The turret turns on a robot arm's base and carries the shoulder. Heights are from the floor; x is forward and y sideways from the vertical axis. A reducer (Ø135 spigot, 16 M6 on Ø147) bolts on from below at 107 mm, its motor (Ø110 pilot, four M8 on Ø145) from above at 165 mm. A pair with the same seats sits on the shoulder axis, x 150, height 450: reducer at y 8 facing +y, motor at y −50 facing −y. The base's Ø344 rim is at 186 mm. Inside it the arm's cables, a Ø17 bundle, loop round the vertical axis at 110 mm radius and are clipped to the turret's underside. A cable box stands behind at 200 mm, a cable duct bolts on at y 160, a lifting bracket at 346 mm. The arm swings beyond y 17, from 90° back to 155° forward, with 1,029 N m peak. Both its ends need stops; the turret itself stops against a Ø22 pin at x −160, 198 mm high. Yearly need: 1,500, for oily air.

One motor and two grease rooms must fit inside one stiff, light body, which calls for cores. I cast it in sand on its side, in A356, and mill it afterwards. The column has cheeks 30 mm thick round the motor bay, or 62 mm where the pads round their windows stand out to y ±160, and leans forward under the shoulder. Each cheek has a 72 × 69 mm window, and the arm's cables leave by the one on the duct's side.

Each reducer and its motor share one axis, so their pilots are honed in line and the input gear runs true. The deck's underside is milled at 189 mm, 3 mm above the rim. A striker 26 mm wide reaches down to that level and meets the top 9 mm of the base's pin.

For the arm's forward end, a lug tilted by 22.5° carries a 40 mm urethane buffer square to the arm's edge. For the rear end, a bored socket takes a soft steel pin that bends.

The model, in build123d:

```python
"""Turret."""

from functools import cache
from math import acos, atan2, cos, degrees, dist, pi, radians, sin, tan
from typing import NamedTuple
from build123d import *

class Side(NamedTuple):
    """A plane square to an axis, seen from outside. Places on it are the two other coordinates, in the order x, y, z."""
    axis: int
    sign: int
    level: float

    @property
    def normal(self):
        return Vector(*(self.sign * (k == self.axis) for k in range(3)))

    @property
    def plane(self):
        return (Plane.YZ.offset(self.level), Plane.XZ.offset(-self.level), Plane.XY.offset(self.level))[self.axis]

    def lifted(self, height):
        return self._replace(level=self.level + self.sign * height)

    def point(self, u=0, v=0):
        return Vector(*(u, v)[:self.axis], self.level, *(u, v)[self.axis:])

    def at(self, u=0, v=0):
        return Plane(self.point(u, v), x_dir=(0, 0, 1) if self.axis == 0 else (1, 0, 0), z_dir=self.normal).location


def front(x): return Side(0, 1, x)


def back(x): return Side(0, -1, x)


def far(y): return Side(1, 1, y)


def near(y): return Side(1, -1, y)


def top(z): return Side(2, 1, z)


def under(z): return Side(2, -1, z)


class Cut(NamedTuple):
    """A machined feature. A milled one has its floor on the side; a hole has its mouth there."""
    kind: str
    name: str
    side: Side
    spots: tuple = ((0, 0),)
    d: float = 0
    depth: float = 0
    outline: tuple = ()
    pitch: float = 0


PITCH = {3: 0.5, 4: 0.7, 5: 0.8, 6: 1, 8: 1.25, 10: 1.5, 12: 1.75}  # ISO coarse threads
CENTRE = ((0, 0),)
BORING_HEAD, MILLED_PLAY = 100, 0.05  # a larger pilot is milled round, and is wider by half the scatter of that


def faced(name, side, outline=()): return Cut("pocket" if outline else "face", name, side, outline=outline)


def sunk(name, side, d, spots=CENTRE): return Cut("recess", name, side, spots, d)


def bored(name, side, d, spots=CENTRE): return Cut("bore", name, side, spots, d + MILLED_PLAY * (d > BORING_HEAD))


def honed(name, side, d, length, spots=CENTRE): return Cut("hone", name, side, spots, d, length)


def back_faced(name, side, outline, depth): return Cut("undercut", name, side, depth=depth, outline=outline)


def spigot(name, side, d): return Cut("spigot", name, side, CENTRE, d)


def drilled(name, side, spots, d, depth): return Cut("drill", name, side, spots, d, depth)


def tapped(name, side, spots, m, depth, pitch=0): return Cut("tap", name, side, spots, m, depth, pitch=pitch or PITCH[m])


def lead_in(name, side, d, spots=CENTRE): return Cut("chamfer", name, side, spots, d, LEAD_IN)


def polar(radius, angle, centre=(0, 0)):
    return centre[0] + radius * cos(radians(angle)), centre[1] + radius * sin(radians(angle))


def ring_of(count, circle, start=0, centre=(0, 0)):
    return [polar(circle / 2, start + 360 * k / count, centre) for k in range(count)]


def grid(us, vs):
    return [(u, v) for u in us for v in vs]


def rounded(*corners):
    """An outline through corners (u, v) or (u, v, radius): for each a point, or the three points of its arc."""
    out = []
    for before, here, after in zip(corners[-1:] + corners[:-1], corners, corners[1:] + corners[:1]):
        p = Vector(here[:2])
        a, b = (Vector(before[:2]) - p).normalized(), (Vector(after[:2]) - p).normalized()
        half, r = acos(max(-1, a.dot(b))) / 2, sum(here[2:])
        arc = (p + a * (r / tan(half)), p + (a + b).normalized() * (r / sin(half) - r), p + b * (r / tan(half))) if r else (p,)
        out.append(tuple((q.X, q.Y) for q in arc))
    return tuple(out)


def wrapped(*circles):
    """An outline drawn taut, anticlockwise, round circles (u, v, radius); one with a negative radius presses it in."""
    normals = [atan2(b[1] - a[1], b[0] - a[0]) - acos((a[2] - b[2]) / dist(a[:2], b[:2])) for a, b in zip(circles, circles[1:] + circles[:1])]
    out = []
    for (u, v, r), start, end in zip(circles, normals[-1:] + normals[:-1], normals):
        turn = (end - start) % (2 * pi) - 2 * pi * (r < 0)
        out.append(tuple(polar(r, degrees(start + turn * f), (u, v)) for f in (0, 0.5, 1)))
    return tuple(out)


def box(u0, u1, v0, v1, r=0): return rounded((u0, v0, r), (u1, v0, r), (u1, v1, r), (u0, v1, r))


def disc(d, centre=(0, 0)): return tuple(tuple(polar(d / 2, a + k, centre) for k in (0, 90, 180)) for a in (10, 190))


class Cycloidal(NamedTuple):
    """A two-stage cycloidal reducer. Its case seats on z = 0, the motor lies below and the output face above."""
    flange: float
    flange_t: float
    spigot: float
    spigot_l: float
    circle: float
    screw: int
    output: float
    output_z: float
    output_circle: float
    output_screw: int
    module: float
    pin_circle: float
    pin: float
    throw: float

    @property
    def motor_z(self): return -self.spigot_l - 46
    @property
    def pilot_l(self): return self.spigot_l + 1
    @property
    def crank_x(self): return self.module * (SUN_TEETH + PLANET_TEETH) / 2
    @property
    def disc_t(self): return self.flange_t / 2 - 2
    @property
    def case_holes(self): return ring_of(16, self.circle, 11.25)
    @property
    def output_holes(self): return ring_of(8, self.output_circle, 22.5)

    def dowel(self, centre=(0, 0)): return polar(self.output_circle / 2, 0, centre)


SHOULDER_X, SHOULDER_Z = 150, 450
J2_AT = (SHOULDER_X, SHOULDER_Z)
WORLD = Location()
DRAFT = 1.1
STOCK = 2.5
LEAD_IN = 0.5
MOTOR_PILOT_L = 24
LARGE = Cycloidal(flange=159, flange_t=22, spigot=135, spigot_l=12, circle=147, screw=6, output=118, output_z=42,
                  output_circle=92, output_screw=10, module=1, pin_circle=112, pin=5, throw=1)
SUN_TEETH = 16
PLANET_TEETH = 48
MOTOR_PILOT = 110
MOTOR_HOLES = ring_of(4, 145, 45)
CLIP_REACH = 6.5
TRUNK_D = 17
PLUG_THREAD = dict(m=10, depth=10, pitch=1)


def grease_port(side, spot, depth, bore=9):
    return [sunk("seat of a grease plug", side, 16, [spot]), drilled("grease way", side, [spot], bore, depth), tapped("grease port", side, [spot], **PLUG_THREAD)]


RIM_Z = 186
PEDESTAL_Z = 65
LOOP_R = 110
LOOP_HIGH_ANGLE = 205
LOOP_SCREW_R = LOOP_R - TRUNK_D / 2 - CLIP_REACH
STOP_PIN_D = 22
J1_SEAT = PEDESTAL_Z + LARGE.output_z
J1_MOTOR_Z = J1_SEAT - LARGE.motor_z
DECK_R, DECK_LOW, DECK_Z, J1_BOSS_D = 146, RIM_Z + 3, 200, 166
DECK_CAST = DECK_LOW - 4  # the underside as cast, at the parting
DECK_SECTION = rounded((-150, DECK_CAST), (150, DECK_CAST), (150, DECK_Z + 3), (-62, DECK_Z + 3), (-64, DECK_Z - 0.5), (-82.5, DECK_Z - 0.5),
                       (-85, DECK_Z + 4.5), (-150, DECK_Z + 4.5))
CHEEK_Y, CHEEK_X, CHEEK_Z, BAY_Y, BAY_X = 128, -16, 346, 98, 70
COLUMN_ROWS = [(190, 9, 138), (232, 20, 158), (290, 42, 192), (CHEEK_Z + 2, 60, 227)]  # z, x where the nose starts, x of its tip
CHEEK_OUTLINE = rounded((-65, 180), (320, 180), (320, 360), (CHEEK_X - 3, 360), (CHEEK_X - 3, 314, 14), (-65, 314, 4))
PAD_Y, PAD_TOP = 160, 303
PAD_OUTLINE, PAD_WINDOW = box(-64, 91, 208, PAD_TOP + 3, 9), box(-21, 51, 224, 293, 10)
PAD_HOLES = grid((-39, 69), (233, 283))
J2_MOTOR_Y, SHOULDER_FAR, SHOULDER_R, CRADLE_R = -50, 13, 96, 124
J2_SEAT = J2_MOTOR_Y - LARGE.motor_z
SHOULDER_OUTLINE = wrapped((*J2_AT, SHOULDER_R), (82, 310, 10), (172, 300, 10))
ARM_WAY = rounded((20, 420), (20, PAD_TOP - 2, 8), (122, PAD_TOP - 2, 12), (146, 226, 6), (320, 226), (320, 420))  # the lower arm swings here
LUG_OUTLINE, LUG_NEAR, LUG_FAR = box(100, 173, 200, 230, 5), 92, 88
STRIKER, STRIKER_HALF = box(130, 171, DECK_LOW - STOCK, 210, 2), 13  # meets the stop pin, or a dog up to 13 high on the rim
CHEEK_LUG = rounded((14, 290), (64, 290), (62, 343, 4), (47, 353, 4), (36, 344, 4), (14, 344))
BUFFER_D = 40
BUFFER_STUD = 20
BUFFER_TILT = 22.5
BUFFER_FRAME, BUFFER_SEAT, J2_BUFFER = Rot(0, -BUFFER_TILT, 0), front(216), (118, 154)
BUFFER_LUG = rounded((72, 200.5), (156, 200.5, 6), (133.5, 255, 8), (72, 255))
BUFFER_LUG_Y, BUFFER_FOOT = J2_BUFFER[0] + 26, box(71, 160, DECK_Z - 7, DECK_Z + 7)
J2_PIN_AT, J2_PIN_FLOOR = (176, 347), far(-30)
BRACKET_SCREWS = grid([5], (-116, 116))
JUNCTION_SCREWS = [(-94, -100), (-94, 100), (-128, -45)]
DECK_OPENING = box(-130, -90, -28, 62, 16)
J2_MOTOR_HOLES = ring_of(4, 145, 45, J2_AT)
J2_CASE_HOLES = [(SHOULDER_X + u, SHOULDER_Z + v) for u, v in LARGE.case_holes]
TURRET_PORTS = [(far(80), (0, 136)), (front(SHOULDER_X + 90), (-22, SHOULDER_Z)), (back(SHOULDER_X - 90), (-22, SHOULDER_Z + 6))]
SWITCH_SEAT = rounded((120, 530), (186, 530), (177, 552, 20), (177, 571, 3), (129, 571, 3), (129, 552, 20))
SWITCH_HOLES = [(147, 565), (153, 555)]
CABLE_BOSS = box(48, 80, 408, 440, 9)
MOTOR_WELL = box(-80, 80, 146, DECK_Z - 4, 8)
WELL_D = 192  # its corners are milled round: they are the inner wall of the harness loop's track
WELL_ROOM = box(-69, 69, -69, 69, 24)
MOTOR_LAND = box(-66, 66, -66, 66, 36)
NOSE_ROOM_ROWS = [(212, 0, 134), (232, 8, 146), (290, 30, 179), (314, 40, 192)]
ARM_WAY_WALL = rounded((-30, 420), (-30, 290), (112, 290, 8), (136, 205), (320, 205), (320, 420))
NECK_ROOM = rounded((84, 296, 6), (166, 296, 6), (150, 356, 10), (80, 382, 6))
J1_GEAR_ROOM = rounded((0, 70), (62, 72), (62, 142, 6), (52, 150), (52, 175), (0, 175))
J2_GEAR_ROOM = rounded((0, -85), (52, -85), (52, -36), (62, -28, 6), (62, 45), (0, 45))
TURRET_CUTS = [
    faced("seat of the J1 case", under(J1_SEAT)),
    honed("pilot of the J1 case", under(J1_SEAT + LARGE.pilot_l), LARGE.spigot, LARGE.pilot_l),
    lead_in("lead-in for the O-ring", under(J1_SEAT), LARGE.spigot),
    honed("pilot of the J1 motor", under(J1_MOTOR_Z + 4), MOTOR_PILOT, MOTOR_PILOT_L),
    back_faced("seat of the J1 motor", under(J1_MOTOR_Z), box(-68, 68, -68, 68, 38), 6),
    tapped("J1 case screws", under(J1_SEAT), LARGE.case_holes, 6, 15),
    spigot("underside of the deck", under(DECK_LOW), WELL_D + 4 * STOCK),
    spigot("corners of the motor well", under(DECK_LOW), WELL_D),
    sunk("seat of the clip", under(DECK_LOW), 32, [polar(LOOP_SCREW_R + 6, LOOP_HIGH_ANGLE)]),
    faced("seat of the transport bracket", top(CHEEK_Z), box(-45, 22, -150, 150, 10)),
    tapped("bracket screws", top(CHEEK_Z), BRACKET_SCREWS, 10, 24),
    faced("seat of the junction box", top(DECK_Z), box(-170, -82.5, -150, 150, 10)),
    faced("cable opening", top(DECK_CAST - 2), DECK_OPENING),
    tapped("junction box screws", top(DECK_Z), JUNCTION_SCREWS, 6, 15),
    tapped("clip screw", top(DECK_Z), [polar(LOOP_SCREW_R, LOOP_HIGH_ANGLE)], 5, 14),
    faced("far pad", far(PAD_Y)),
    tapped("far pad holes", far(PAD_Y), PAD_HOLES, 8, 18),
    sunk("seat of the J2 case", far(J2_SEAT), LARGE.flange + 3, [J2_AT]),
    honed("pilot of the J2 case", far(J2_SEAT - LARGE.pilot_l), LARGE.spigot, LARGE.pilot_l, [J2_AT]),
    lead_in("lead-in for the O-ring", far(J2_SEAT), LARGE.spigot, [J2_AT]),
    honed("pilot of the J2 motor", far(J2_MOTOR_Y - 4), MOTOR_PILOT, MOTOR_PILOT_L, [J2_AT]),
    tapped("J2 case screws", far(J2_SEAT), J2_CASE_HOLES, 6, 15),
    tapped("holes for a limit switch", far(SHOULDER_FAR - 1), SWITCH_HOLES, 4, 16),
    bored("socket of the stop pin", J2_PIN_FLOOR, STOP_PIN_D, [J2_PIN_AT]),
    faced("near pad", near(-PAD_Y)),
    tapped("near pad holes", near(-PAD_Y), PAD_HOLES, 8, 18),
    sunk("seat of the J2 motor", near(J2_MOTOR_Y), 176, [J2_AT]),
    tapped("J2 motor screws", near(J2_MOTOR_Y), J2_MOTOR_HOLES, 8, 16),
    tapped("holes for a motor guard", near(J2_MOTOR_Y), grid((SHOULDER_X - 26, SHOULDER_X + 26), [SHOULDER_Z + 78]), 5, 10),
    *(cut for side, spot in TURRET_PORTS for cut in grease_port(side, spot, 34)),
]
BUFFER_CUTS = [sunk("seat of the J2 buffer", BUFFER_SEAT, BUFFER_D + 2, [J2_BUFFER]), tapped("its stud", BUFFER_SEAT, [J2_BUFFER], 10, BUFFER_STUD + 2.5)]
TURRET_JIG_CUTS = [tapped("J1 motor screws", top(J1_MOTOR_Z), MOTOR_HOLES, 8, 16)]  # deep under the shoulder


def sketch(outline, plane=Plane.XY):
    edges = []
    for corner, following in zip(outline, outline[1:] + outline[:1]):
        if len(corner) == 3:
            edges.append(Edge.make_three_point_arc(*corner))
        if dist(corner[-1], following[0]) > 1e-6:
            edges.append(Edge.make_line(corner[-1], following[0]))
    if len(edges) == 2:
        edges = [Edge.make_circle(edges[0].radius, Plane(edges[0].arc_center, x_dir=polar(1, 10), z_dir=(0, 0, 1)))]
    return plane * Face(Wire(edges))


def pad(side, outline, height, edge=0, draft=DRAFT):
    """An outline raised from a side, with draft, and rounded at its top."""
    face = sketch(outline, side.plane)
    with BuildPart() as raised:
        extrude(face if face.normal_at().dot(side.normal) > 0 else -face, amount=height, taper=draft)
        if edge:
            fillet(raised.faces().sort_by(Axis((0, 0, 0), side.normal))[-1].edges(), edge)
    return raised.part


def prism(side, outline, height, edge=0):
    return pad(side, outline, height, edge, draft=0)


def across(outline, to_near, to_far, edge=0):
    """An outline in x and z, drawn both ways from the parting at y = 0."""
    with BuildPart() as both:
        add(pad(near(0), outline, to_near, edge))
        add(pad(far(0), outline, to_far, edge))
    return both.part


def with_draft(solid, outline):
    """What lies of a solid within an outline in x and z that is drawn from the parting, so that its flat faces leave the sand."""
    reach = solid.bounding_box().size.Y / 2 + 2
    return solid & across(outline, reach, reach)


def room(side, outline, height, edge):
    """A cored hollow, rounded at both ends."""
    with BuildPart() as hollow:
        add(prism(side, outline, height))
        ends = hollow.faces().sort_by(Axis((0, 0, 0), side.normal))
        fillet(ends[0].edges() + ends[-1].edges(), edge)
    return hollow.part


def spun(profile, place=WORLD):
    """A profile in radius and z, revolved about z."""
    with BuildPart() as body:
        revolve(sketch(profile, Plane.XZ), axis=Axis.Z)
    return place * body.part


def tube(outer, inner, z0, z1):
    return spun(box(inner / 2, outer / 2, z0, z1))


def rods(side, spots, d, height):
    return [side.at(*spot) * Solid.make_cylinder(d / 2, height) for spot in spots]


def drill_size(cut):
    """Diameter and depth of the drill that goes first."""
    if cut.kind == "tap":
        return round(cut.d - cut.pitch + 0.01, 1), cut.depth + 2 * cut.pitch
    return (round(cut.d - (0.5 if cut.d > 13 else 0.2), 1), cut.depth + 1) if cut.kind == "ream" else (cut.d, cut.depth)


def cutter(cut, reach=400):
    """The solids that a machined feature takes away."""
    if cut.kind in ("face", "pocket", "shoulder"):
        return [prism(cut.side, cut.outline or box(-900, 900, -900, 900), reach)]
    if cut.kind == "undercut":
        return [prism(cut.side.lifted(-cut.depth), cut.outline, cut.depth)]
    if cut.kind in ("recess", "bore", "hone", "line_bore"):
        return rods(cut.side, cut.spots, cut.d, cut.depth or reach)
    r = cut.d / 2
    if cut.kind == "spigot":
        shape = tube(reach, cut.d, 0, reach)
    elif cut.kind == "chamfer":
        shape = spun(rounded((0, 0), (r + cut.depth, 0), (r - cut.depth, -2 * cut.depth), (0, -2 * cut.depth)))
    else:
        d, depth = drill_size(cut)
        pilot = [(d / 2, -cut.depth), (d / 2, -depth)] if cut.kind != "drill" else []
        shape = spun(rounded((0, 3), (r, 3), (r, -cut.depth), *pilot, (0, -depth - d / 2 * tan(radians(20)))))
    return [cut.side.at(*spot) * shape for spot in cut.spots]


def machine(cuts, place=WORLD):
    """Cuts the features out of the part that is being built."""
    for kinds in (("face",), ("pocket", "shoulder", "undercut", "spigot"), ("recess", "bore", "hone", "line_bore", "chamfer"), ("drill", "ream", "tap")):
        if solids := [place * solid for cut in cuts if cut.kind in kinds for solid in cutter(cut)]:
            add(solids, mode=Mode.SUBTRACT)


def blend(builder, radius):
    """Fillets the seam that the last feature left."""
    fillet(builder.edges(Select.NEW), radius)


def column(rows, half, rear):
    """The turret's column: flat cheeks that run into a round nose, which leans out under the shoulder."""
    sections = []
    for z, start, tip in rows:
        nose = Edge.make_ellipse(tip - start, half, Plane((start, 0, z)), start_angle=-90, end_angle=90)
        tail = Wire.make_polygon([(start, half, z), (rear, half, z), (rear, -half, z), (start, -half, z)], close=False)
        sections.append(Face(Wire([nose, *tail.edges()])))
    with BuildPart() as body:
        loft(sections)
    return body.part


@cache
def turret_body():
    with BuildPart() as body:
        add(column(COLUMN_ROWS, CHEEK_Y, -80))
        add(across(PAD_OUTLINE, PAD_Y + STOCK, PAD_Y + STOCK))
        blend(body, 5)
        add(across(CHEEK_OUTLINE, PAD_Y + 5, PAD_Y + 5), mode=Mode.INTERSECT)
        add(pad(far(-CHEEK_Y - 5), disc(2 * CRADLE_R + 3, J2_AT), CHEEK_Y + 5 + J2_MOTOR_Y - 1), mode=Mode.SUBTRACT)  # cradle under the motor
        add(pad(near(PAD_Y + 5), ARM_WAY, PAD_Y + 6 - SHOULDER_FAR), mode=Mode.SUBTRACT)
        add(across(SHOULDER_OUTLINE, STOCK - J2_MOTOR_Y, SHOULDER_FAR, 5))
        add(across(SWITCH_SEAT, 2, SHOULDER_FAR - 1))
        add(across(CABLE_BOSS, 46, 8, 4))
        blend(body, 2)
        add(across(LUG_OUTLINE, LUG_NEAR, LUG_FAR, 2))
        blend(body, 3)
        add([pad(far(0), BUFFER_LUG, BUFFER_LUG_Y, 2), pad(far(BAY_Y - 2), CHEEK_LUG, CHEEK_Y - BAY_Y + 1, 2), across(STRIKER, STRIKER_HALF, STRIKER_HALF)])
        add(with_draft(prism(top(DECK_LOW - 5), disc(2 * DECK_R), 30), DECK_SECTION))
        add(pad(far(0), BUFFER_FOOT, DECK_R) & prism(top(DECK_LOW), disc(2 * DECK_R - 1), 30))
        add(with_draft(prism(top(J1_SEAT - 10), disc(J1_BOSS_D), 95), box(-100, 100, J1_SEAT - 4, DECK_Z)))
        add(across(MOTOR_WELL, 79, 79, 5) & prism(top(J1_SEAT), disc(WELL_D + 2 * STOCK), 100))
    return body.part


@cache
def turret_rooms():
    with BuildPart() as nose:
        add(column(NOSE_ROOM_ROWS, CHEEK_Y - 14, -10))
        add(prism(far(2), ARM_WAY_WALL, 140), mode=Mode.SUBTRACT)
        add(prism(top(200), box(40, 260, -BAY_Y + 6, BAY_Y - 6), 130), mode=Mode.INTERSECT)
    with BuildPart() as bay:
        add(room(top(DECK_Z + 5), box(-100, BAY_X, -BAY_Y, BAY_Y, 12), 170, 4))
        add(prism(top(J1_MOTOR_Z - 2), WELL_ROOM, 50))
        add(prism(top(J1_MOTOR_Z - 3), MOTOR_LAND, 3 + STOCK), mode=Mode.SUBTRACT)
        add(nose.part)
        add(room(far(J2_MOTOR_Y + 12), NECK_ROOM, 37, 4))
        add(prism(far(-PAD_Y - 30), PAD_WINDOW, 2 * PAD_Y + 60))
        add(spun(J1_GEAR_ROOM))
    return [bay.part, spun(J2_GEAR_ROOM, far(0).at(*J2_AT))]


with BuildPart() as turret:
    add(turret_body())
    add(turret_rooms(), mode=Mode.SUBTRACT)
    machine(TURRET_CUTS + TURRET_JIG_CUTS)
    machine(BUFFER_CUTS, BUFFER_FRAME)

result = turret.part
```
